Each pole of a 32 A switch has two fixed conductors, which lead the current from a wire clamp to a contact tip. Design that conductor. Distances run outward from the pole's centre, in mm.

- Carries 32 A continuously.
- Bears a silver-nickel tip, 4 in diameter, centred at 7.3.
- Lies in a plastic seat 12 wide, narrowing to 11.7, which begins at 4.7 and ends at a wall at 20.0.
- Rests on ledges at 4.7 to 6.2 and at 10.2 to 12; a plastic wall about 1.1 thick presses on it from the front at 11.1.
- Passes through a steel clamp from 12.3 to 19.7, which is 7.2 wide and 7.6 high inside. A wire 5.2 thick must fit in there too.
- An M4 screw bears on its back at 15.7 with about 3.1 kN, against the wire.
- 1,200,000 a year.

Current and a hard clamp call for solid copper. ETP copper, blanked from 2 mm strip in one stroke, suits this number, and the whole piece stays flat. It is silver plated after the tip is welded on.

The strip is 5.6 mm wide, so 11.2 mm² carries 32 A at 2.9 A/mm². That width leaves 0.8 mm beside the 4 mm tip and 0.8 mm on each side within the clamp. At 2 mm thick it leaves 5.6 mm of the clamp's height for the wire. The screw's force passes straight through the thickness into the wire, so the ledges carry none of it.

Two ears widen the strip to 11.3 mm between 8.3 and 11.3 mm from the centre. They centre it in its seat and give the plastic wall something broad to hold down. The strip ends at 19.7 mm, 0.3 short of the outer wall. All corners are rounded, by 1 mm, for the die.

CAD program (build123d, mm):

```python
"""Fixed strip."""

from build123d import *

BARRIER_Y = 11.1
STRIP_T = 2
STRIP_W = 5.6
STRIP_FROM = 4.9
STRIP_TO = 19.7
EAR_W = 11.3
EAR_L = 3


def both_sides(half):
    """A closed outline from its right half."""
    return half + [(-x, y) for x, y in reversed(half)]


STRIP_HALF = [(STRIP_W / 2, STRIP_FROM, 1), (STRIP_W / 2, BARRIER_Y + 0.2 - EAR_L, 1), (EAR_W / 2, BARRIER_Y + 0.2 - EAR_L, 1),
              (EAR_W / 2, BARRIER_Y + 0.2, 1), (STRIP_W / 2, BARRIER_Y + 0.2, 1), (STRIP_W / 2, STRIP_TO, 1)]
half = STRIP_HALF
thickness = STRIP_T

with BuildPart() as blank:
    with BuildSketch() as outline:
        Polygon(*both_sides([(x, y) for x, y, _ in half]), align=None)
        for x, y, r in half:
            fillet(outline.vertices().filter_by(lambda v: abs(abs(v.X) - x) + abs(v.Y - y) < 1e-6), r)
    extrude(amount=thickness)

result = blank.part
```
